In a tractor gearbox this gear idles on the countershaft until the driver selects second speed; 200 are needed a year. It meshes with a 27-tooth pinion of module 3, 20° pressure angle and 30 mm width on a parallel shaft 105 mm away, and turns on a bronze bush of 39.04 mm outside diameter, between two shoulders 30 mm apart, of which the plain one is 50 mm across. Three 12 mm pins on a 72 mm circle slide in from the other side to lock it to the shaft while the two still turn at slightly different speeds; the pinion brings up to 340 N m, and the gear dips in oil.

The centre distance fixes the teeth: 2 × 105 / 3 − 27 = 43. At 340 N m the pinion pushes with 8.4 kN, and the gear passes on 541 N m, which is 5 kN at each pin. Teeth and pin holes both take knocks, so I use 16MnCr5, turned, hobbed, drilled, case-hardened and ground.

The gear is 29.8 mm wide, which leaves 0.2 mm between the shoulders. Its bore is 39 mm, so the bush sits tight, and it opens to 41 at both faces to lead the bush in.

The three pin holes are 20 mm, not 12. The 8 mm of play gives the pins about 13° of turn in which to find their way in. The holes begin 26 mm from the axis, just outside the 50 mm shoulder, so that shoulder runs on an unbroken face. Nearly 15 mm of steel stays between them and the tooth roots.

The part in CadQuery (millimetres):

```python
"""Second gear."""

import math
import cadquery as cq

MODULE = 3
FACE = 30
BACKLASH = 0.15
SPEEDS = {"First": (22, 48, 130), "Second": (27, 43, 220), "Third": (32, 38, 287), "Reverse": (22, 38, 377)}  # pinion, gear, place
DOG_CIRCLE = 72
DOG_HOLE = 20
BUSH_D = 39


def polar(r, angle):
    return r * math.cos(math.radians(angle)), r * math.sin(math.radians(angle))


def teeth(m, count, thin=BACKLASH, tip=1.0, root=1.25):
    """The outline of involute teeth at 20 degrees, one tooth on +x, each thinner by `thin` on the pitch circle."""
    pitch = m * count / 2
    base, foot, head = pitch * math.cos(math.radians(20)), pitch - root * m, pitch + tip * m
    flank = [foot + (head - foot) * f for f in (0, 0.1, 0.3, 0.6, 1)]

    def inv(r):
        a = math.acos(base / r)
        return math.tan(a) - a

    def half(r):
        return math.degrees((math.pi * m / 2 - thin) / 2 / pitch + inv(pitch) - inv(r))

    wire = cq.Workplane("XY").moveTo(*polar(foot, -half(foot)))
    for k in range(count):
        mid = 360 * k / count
        rise = [polar(r, mid - half(r)) for r in flank]
        fall = [polar(r, mid + half(r)) for r in flank[::-1]]
        next_toe = polar(foot, mid + 360 / count - half(foot))
        wire = (
            wire.spline(rise[1:], includeCurrent=True)
            .threePointArc(polar(head, mid), fall[0])
            .spline(fall[1:], includeCurrent=True)
            .threePointArc(polar(foot, mid + 180 / count), next_toe)
        )
    return wire.close()


def free_gear(count, bore=BUSH_D, m=MODULE, w=FACE - 0.2):
    """Runs on a bush or on needles until dogs enter its holes."""
    return (
        teeth(m, count)
        .extrude(w)
        .faces(">Z")
        .workplane(origin=(0, 0, 0))
        .hole(bore)
        .edges("%CIRCLE")
        .edges(cq.selectors.RadiusNthSelector(0))
        .chamfer(1)
        .faces(">Z")
        .workplane(origin=(0, 0, 0))
        .polarArray(DOG_CIRCLE / 2, 60, 360, 3)
        .hole(DOG_HOLE)
    )


result = free_gear(SPEEDS["Second"][1])
```
